Inside a robot's wrist, two short shafts carry the last axis's drive past the bend joint. Each has a bevel gear at one end and a spur gear at the other. Positions count along the shaft from the bevel's apex.

- Bevel gear: 13.7 to 31 mm, bore 15.06 mm.
- Two taper roller bearings, bore 15 mm, in a sleeve: 32 to 43.75 mm and 75.25 to 87 mm. Their rings are pressed on.
- Spur gear: 88 to 105 mm, bore 15.06 mm.
- 1 mm shims fill the gaps between gears and bearings.
- Both gears have keyways for 5 × 5 × 16 mm keys.
- Torque is 40 N m at peak, reversing, at up to 1,200 rpm, in grease.
- Nothing may stand out past the gears except a low fastener.

The cells take 24 shafts a year.

All four neighbours have a 15 mm bore, so the shaft needs no steps. It is C45 bright bar, faced to 91.3 mm and ground centreless to 15.01 mm. That gives the bearings a light press and lets the gears slide on. The shims set the axial places, which saves shoulders.

The key seats are 3 mm deep and run out at the ends, so each key lies right under its gear. At 40 N m a key presses on its gear with 5,330 N over 2 × 16 mm, or 167 MPa. Counting only the 12 mm circle left beside a seat, torsion is 16 × 40,000 / (π × 12³) = 118 MPa.

The bevel gear overhangs its bearing, so it bends the shaft too. At their mean radius its teeth take 40,000 / 16.3 = 2,450 N. With the usual 20° pressure angle and 35° spiral, up to 1,980 N along the shaft and 440 N across it come on top. At the gear's back, 14.7 mm from the middle of the teeth, the seat is still 3 mm deep. The moment there is √((2,450 × 14.7)² + (440 × 14.7 + 1,980 × 16.3)²), or 53 N m, and bending is 32 × 53,000 / (π × 12³) = 312 MPa. With torsion that makes √(312² + 3 × 118²) = 373 MPa.

C45 bright bar does not yield at that. But the bending reverses with every turn, and C45 endures only about 300 MPa even without a notch, so it is too weak for repeated peaks. Before it is made, the steel must change to 42CrMo4, quenched and tempered to 1,100 MPa, which endures about 500 MPa without a notch. But the end of the key seat is a notch. In this steel it about triples the bending of the full 15 mm shaft, from 32 × 53,000 / (π × 15³) = 160 MPa to 480 MPa, which leaves no margin. So the shaft must also be gas-nitrided after the seats are milled, with its threads covered, and ground to size last. That raises the endurance of so thin a notched shaft by at least half, to about 750 MPa. The shape stays.

Each end is tapped M5, 12 mm deep. A screw and washer hold the gear there and stay low.

CAD program (build123d, mm):

```python
"""Cross shaft."""

from functools import cache
from typing import NamedTuple
from build123d import *

class Bolts(NamedTuple):
    """A pattern of screws of one thread."""
    d: int
    spots: tuple


def single(d):
    return Bolts(d, ((0, 0),))


class Bearing(NamedTuple):
    bore: int
    od: int
    width: int

    @property
    def seat(self):
        """The bore that it is pressed into."""
        return self.od - interference(self.od)

    @property
    def bonded(self):
        """The bore that it is set in with retaining compound."""
        return self.od + BOND

    @property
    def journal(self):
        """The shaft that it is pressed onto."""
        return self.bore + interference(self.bore)


def interference(d):
    """Of a rolling bearing's ring: k5 on the shaft, N7 in the housing."""
    return 0.02 if d > 50 else 0.01


class Gear(NamedTuple):
    module: int
    teeth: int
    width: int
    bore: int


class Key(NamedTuple):
    width: int
    height: int
    length: int
    seat: float = 3
    square: bool = False

    @property
    def room(self):
        """The round-ended seat that it lies in."""
        return self._replace(length=self.length + self.width * self.square, square=False)


HERE, UNDER = Location(), Rot(180, 0, 0)
FAR = Rot(90, 0, 0)
FRONT = Rot(0, 90, 0)
PITCH = {3: 0.5, 4: 0.7, 5: 0.8, 6: 1, 8: 1.25, 10: 1.5, 12: 1.75, 14: 2, 16: 2, 20: 2.5, 24: 3}
LEAD_IN = 0.5
BOND = 0.12
CROSS_BEARING_BORE = 15  # bore
CROSS_BEARING_OD = 35  # outside diameter
CROSS_BEARING_T = 11.75  # width in all, back to back
B30202 = Bearing(CROSS_BEARING_BORE, CROSS_BEARING_OD, CROSS_BEARING_T)
SHAFT_KEY = Key(5, 5, 16, square=True)
J6_ROD = 15
END_SCREW = single(5)
TRAIN_GEAR = Gear(2, 25, 17, J6_ROD)
TRAIN_Y = 88
TWIST_BEVEL = (19, 31, 24, J6_ROD)
TWIST_TOE = 0.72 * TWIST_BEVEL[0]


def figure(outline, corner=0):
    """A flat outline through points, its corners rounded."""
    turns_left = sum(a[0] * b[1] - a[1] * b[0] for a, b in zip(outline, [*outline[1:], outline[0]])) > 0
    with BuildSketch() as flat:
        Polygon(*(outline if turns_left else outline[::-1]), align=None)
        if corner:
            fillet(flat.vertices(), corner)
    return flat.sketch


def slot(length, width):
    with BuildSketch() as flat:
        SlotOverall(length, width)
    return flat.sketch


def raised(sketch, z0, z1, at=HERE, mode=Mode.ADD):
    extrude(at * Pos(0, 0, z0) * sketch, z1 - z0, dir=Plane(at).z_dir, mode=mode)


def spun(outline, at=HERE, mode=Mode.ADD):
    """Revolves an outline of (radius, z) points."""
    revolve(at * FAR * figure(outline), Axis(at.position, Plane(at).z_dir), mode=mode)


def stepped(z, outside, inside=()):
    """The half section of a turned piece from z on, as steps of (diameter, z at the step's end), with every edge chamfered."""
    def side(steps):
        starts = [z, *(end for _, end in steps)]
        return [point for (d, end), start in zip(steps, starts) for point in ((d / 2, start), (d / 2, end))]

    points = side(outside) + side(inside or [(0, outside[-1][1])])[::-1]
    outline = []
    for before, here, after in zip([points[-1], *points], points, [*points[1:], points[0]]):
        come, go = Vector(here) - Vector(before), Vector(after) - Vector(here)
        if here[0] > 0 and come.cross(go).Z > 0 and min(come.length, go.length) > 2.4 * LEAD_IN:
            outline += [tuple(Vector(here) - come.normalized() * LEAD_IN)[:2], tuple(Vector(here) + go.normalized() * LEAD_IN)[:2]]
        else:
            outline.append(here)
    return outline


def drilled(spots, d, depth, at=HERE, above=0):
    with Locations(*[at * Pos(x, y, (above - depth) / 2) for x, y in spots]):
        Cylinder(d / 2, depth + above, mode=Mode.SUBTRACT)


def tapped(bolts, depth, at=HERE, through=False):
    drilled(bolts.spots, bolts.d, depth, at)
    if not through:
        drilled(bolts.spots, bolts.d - PITCH[bolts.d], depth + 2 * PITCH[bolts.d], at)


def keyseat(d, key, z):
    raised(slot(key.room.length, key.width), 0, key.seat + 1, key_place(d, key, z), Mode.SUBTRACT)


def key_place(d, key, z):
    return Pos(d / 2 - key.seat, 0, z) * FRONT


def shaft_keys(span, key):
    """A square-ended key lies at the very end, in an open seat."""
    inset = key.length / 2 + (0.5 if key.square else 2)
    return span[0] + inset, span[1] - inset


def shaft_ends(span):
    return [Pos(0, 0, span[0]) * UNDER, Pos(0, 0, span[1])]


CROSS_SHAFT_SPAN = (TWIST_TOE, TRAIN_Y + TRAIN_GEAR.width)


@cache
def make_cross_shaft():
    with BuildPart() as shaft:
        spun(stepped(CROSS_SHAFT_SPAN[0], [(B30202.journal, CROSS_SHAFT_SPAN[1])]))
        for z, end in zip(shaft_keys(CROSS_SHAFT_SPAN, SHAFT_KEY), shaft_ends(CROSS_SHAFT_SPAN)):
            keyseat(J6_ROD, SHAFT_KEY, z)
            tapped(END_SCREW, 12, end)
    return shaft.part


result = make_cross_shaft()
```
